Please design the plug that closes the damper tube of a shock absorber and guides its 12 mm rod. Measure from the tube's mouth, inward:
- 0 to 6 mm: bore 34.03 mm. A pressed cap fills the first 4 mm.
- 6 to 18 mm: M32 × 1 thread.
- From 22 mm: smooth bore, 30.03 mm.

It carries, from the outside in, a wiper 12 × 18 × 4 mm, a rod seal 12 × 18 × 4.5 mm, a guide bush 21.07 mm outside and 12 mm long, and a rubber stop ring 25.4 mm outside and 4 mm thick. The ring's inner face must lie 33 mm from the mouth, as it sets the extended length. An O-ring 26.5 × 2 mm seals the tube.

Oil reaches 60 bar, which pushes the plug outward with 3,560 N. It must come out for service. 1,500 a year.

Everything here must share the rod's axis, so it is one turned piece of 6061-T6 with all its fits but the wiper's cut in one chucking.

A 2 mm flange stops on the step at 6 mm, which places the outer face right behind the cap. The M32 × 1 thread has about 8 mm of full form. Taking half of its cylinder as metal in shear, 3,560 N gives about 9 MPa.

The bores follow the bought parts: 18 mm for the wiper, a 4 mm thick web with a 12.4 mm hole for the rod, 18 mm again for the seal, then 21 mm for the pressed bush, which also keeps the seal in. The stop ring sits 2 mm deep and stands 2 mm proud, so there is rubber to squash.

The O-ring groove is 21 mm from the outer face, well inside the smooth bore, and 1.6 mm deep there for 20% squeeze. Two 3 mm holes on a 25 mm circle take a pin spanner.

CAD program (FreeCAD, mm):

```python
"""Seal head: the plug. Z runs inward from its outer face, which lies 4 mm inside the tube's mouth."""

import FreeCAD as App
import Part
from FreeCAD import Vector

RUN = 0.06
SLIP = 0.2
EDGE = 0.5
RELIEF = 2.4
RELIEF_CUT = 1.8
SQUEEZE = 0.8
GLAND = 1.4
BORE = 30
LIP_D = 34
LIP_L = 6
END_CAP_L = 4
SEAL_THREAD, SEAL_THREAD_L, SEAL_HEAD_L, SEAL_RING_Z, BIG_CORD = 32, 13, 27, 21, 2
SEAL_D = 18
WIPER_H = 4
SEAL_Z = 8
BUSH_D = 21
BUSH_L = 12
TOP_OUT_D = 25
TOP_OUT_SUNK = 2
SPANNER_HOLE, SPANNER_DEPTH, SPANNER_CIRCLE = 3, 3, 25  # pin spanner
BUSH_Z = SEAL_HEAD_L - TOP_OUT_SUNK - BUSH_L
ROD_D = 12


def turn(z, *steps):
    """Revolves steps about Z, from z on: (diameter, to z), or (diameter, diameter, to z) for a cone."""
    points = [(0, z)]
    for *diameters, end in steps:
        points += [(diameters[0] / 2, z), (diameters[-1] / 2, end)]
        z = end
    profile = list(dict.fromkeys([*points, (0, z)]))
    outline = Part.makePolygon([Vector(x, 0, h) for x, h in [*profile, profile[0]]])
    return Part.Face(outline).revolve(Vector(0, 0, 0), Vector(0, 0, 1), 360)


def plug(d, z, length):
    """Steps of a sealed outside thread, from its shoulder at z."""
    return [(d - RELIEF_CUT, z + RELIEF), (d, z + length - EDGE), (d, d - 2 * EDGE, z + length)]


def gland(d, cord, z, squeeze=SQUEEZE):
    """Groove for an O-ring that seals in a bore of d."""
    width = GLAND * cord
    base = Vector(0, 0, z - width / 2)
    return Part.makeCylinder(d / 2 + 1, width, base).cut(
        Part.makeCylinder(d / 2 - squeeze * cord, width, base)
    )


def bevel(piece, size, *rims):
    """Chamfers the round edges at these (diameter, z)."""

    def on_rim(e):
        return isinstance(e.Curve, Part.Circle) and any(
            abs(2 * e.Curve.Radius - d) + abs(e.Curve.Center.z - z) < 1e-4 for d, z in rims
        )

    return piece.makeChamfer(size, [e for e in piece.Edges if on_rim(e)])


flange, top = LIP_L - END_CAP_L, SEAL_HEAD_L
head = (
    turn(0, (LIP_D - SLIP, flange), *plug(SEAL_THREAD, flange, SEAL_THREAD_L - flange), (BORE - 2 * RUN, top))
    .cut(
        turn(
            0,
            (SEAL_D, WIPER_H),
            (ROD_D + 2 * SLIP, SEAL_Z),
            (SEAL_D, BUSH_Z),
            (BUSH_D, BUSH_Z + BUSH_L),
            (TOP_OUT_D, top),
        )
    )
    .cut(gland(BORE, BIG_CORD, SEAL_RING_Z))
)
head = bevel(head, EDGE, (BORE - 2 * RUN, top), (SEAL_D, BUSH_Z), (SEAL_D, 0))
for x in (-SPANNER_CIRCLE / 2, SPANNER_CIRCLE / 2):
    head = head.cut(Part.makeCylinder(SPANNER_HOLE / 2, SPANNER_DEPTH, Vector(x, 0, 0)))

result = head
Part.show(result)
```
